We need the touch key on top of a cleaning robot. A finger starts the robot at one end of it and sends it home at the other. Nothing moves: two electrodes on a circuit board sense the finger through the key.

Take the board's upper face as z = 0 and the key's middle as origin. The board is 16 x 58 and 1 mm thick, with two 2.0 mm holes at y ±5. A lamp in its middle needs a room of 4.6 x 3 x 1.4 high and must shine through. The board is bonded to the key's back. A bezel is bonded to the key. Its foot is at z 1.2 and its top at z 4.6, and its oval opening is 39.4 x 14.4. A moulding stub 1 mm wide may stand on that foot at y 20.7. Below the foot there is room for 22 x 64.

Household dust and damp fingers. 50,000 a year.

The key must pass light and lie tight on the electrodes, so it is one solid piece of white polycarbonate, injection moulded.

Its oval body is 39 x 14, which leaves 0.2 mm all round in the bezel. It ends at z 4.2, so it sits 0.4 below the bezel's top. A flange of 42 x 17 and 1.2 thick lies under the bezel's foot and gives a bonding land 1.3 wide, but only 0.4 at the two end notches. The back is flat against the board, so the finger is sensed through 4.2 mm of plastic without an air gap.

Two 1.8 mm pegs enter the board's holes and place the electrodes. A pocket takes the lamp and leaves 2.8 mm above it to spread the light. The flange has a notch at both ends, so the bezel's stub clears whichever way round the key goes in. It clears by only 0.1 mm, and the key can shift 0.2 in the bezel, so a jig must centre the key to within 0.1 as the two are bonded. The gate sits on the flange, where the bezel hides it.

CAD program (CadQuery, mm):

```python
"""Key. A touch key with a start end and a home end. The board's upper face, z = 0 in the brief, lies at z = 66.3 here."""

import cadquery as cq

DRAFT = 0.6
PLAY = 0.2                                      # clearance of the pegs in the board's holes, on the diameter
LEAD_IN = 0.3
HEIGHT = 70
DECK_TOP = 67.5
KEY = (39, 14)
KEY_BACK = 66.3
BEZEL_GATE_Y = 20.7                             # on the bezel's foot
KEY_PEGS = [(0, -5), (0, 5)]
PEG = 2
KEY_LAMP = (4.6, 3, 1.4)

back = cq.Workplane("XY", origin=(0, 0, KEY_BACK))
deck = cq.Workplane("XY", origin=(0, 0, DECK_TOP))

flange = back.slot2D(KEY[0] + 3, KEY[1] + 3, 90).extrude(DECK_TOP - KEY_BACK, taper=DRAFT)
cap = (
    deck.slot2D(*KEY, 90)
    .extrude(HEIGHT + 0.5 - DECK_TOP, taper=DRAFT)
    .faces(">Z").edges().chamfer(0.3)
)

# a notch at each end of the flange clears the vestige of the bezel's gate
part = (
    flange.union(cap)
    .copyWorkplane(deck)
    .pushPoints([(0, BEZEL_GATE_Y), (0, -BEZEL_GATE_Y)])
    .rect(3, 1.2)
    .cutBlind(KEY_BACK - DECK_TOP, taper=DRAFT)
)

# round pegs, with a lead-in at the tip
pegs = (
    back.pushPoints(KEY_PEGS)
    .circle((PEG - PLAY) / 2)
    .extrude(-2)
    .faces("<Z").edges().chamfer(LEAD_IN)
)

result = (
    part.union(pegs)
    .copyWorkplane(back)
    .rect(*KEY_LAMP[:2])
    .cutBlind(KEY_LAMP[2], taper=DRAFT)
)
```
